Each of the two round servo housings on a robot hand is open at the rear and needs a cover.

- The housing's mouth has a 24.6 mm bore and is 28 mm outside.
- The servo's tail sticks out through the mouth. It is 12 mm wide, has corners rounded to 2 mm, and reaches from 6 mm above the housing's axis to 17 mm below it, past the housing's own edge.
- The cuff's wall stands 1.8 mm behind the housing's rim, once the housing is in place.
- The cover goes on from behind, over the servo, before the housing enters the cuff. It must then neither turn nor fall out.
- It carries no load but handling. Dry indoor use.
- 80 are needed a year.

Nothing loads this cover, so its neighbours can hold it and it needs no screws. It is a sintered PA12 disc, tumbled because it shows.

A spigot 2 mm long enters the housing's bore with 0.1 mm of room a side. The flange is 28 mm across, flush with the housing, and 1.5 mm thick. That leaves 0.3 mm to the cuff's wall. Since the spigot is 2 mm long, the lid can't work its way out.

A slot 12.4 mm wide lets the servo's tail through with 0.2 mm a side, and the tail keeps the lid from turning. The slot is open at the bottom, because the servo reaches 3 mm beyond the lid's edge there. Its upper corners are rounded to 2 mm, and the flange's outer edge to 0.8 mm.

The model, in CadQuery:

```python
"""Actuator lid. The servo's tail clocks it, and the cuff's wall keeps it on."""

import cadquery as cq

SEAT = 0.1  # a side, where printed pieces are pushed together or bonded
POD_D = 28
POD_BORE = 24.6
LID_T = 1.5
LID_SPIGOT = 2
GRIP_W = 12
GRIP_Z = (-17, 6)

half = GRIP_W / 2 + 2 * SEAT
top = GRIP_Z[1] + 2 * SEAT

lid = (
    cq.Workplane("XZ")
    .moveTo(-LID_SPIGOT, 0)
    .lineTo(-LID_SPIGOT, POD_BORE / 2 - 0.5)
    .lineTo(0.4 - LID_SPIGOT, POD_BORE / 2 - SEAT)
    .lineTo(0, POD_BORE / 2 - SEAT)
    .lineTo(0, POD_D / 2)
    .lineTo(LID_T - 0.8, POD_D / 2)
    .tangentArcPoint((0.8, -0.8))
    .lineTo(LID_T, 0)
    .close()
    .revolve(360, (0, 0, 0), (1, 0, 0))
)

grip = (
    cq.Workplane("YZ", origin=(-LID_SPIGOT, 0, 0))
    .center(0, (top - POD_D) / 2)
    .rect(2 * half, top + POD_D)
    .extrude(LID_SPIGOT + LID_T)
    .edges("|X")
    .fillet(2)
)

result = lid.cut(grip)
```
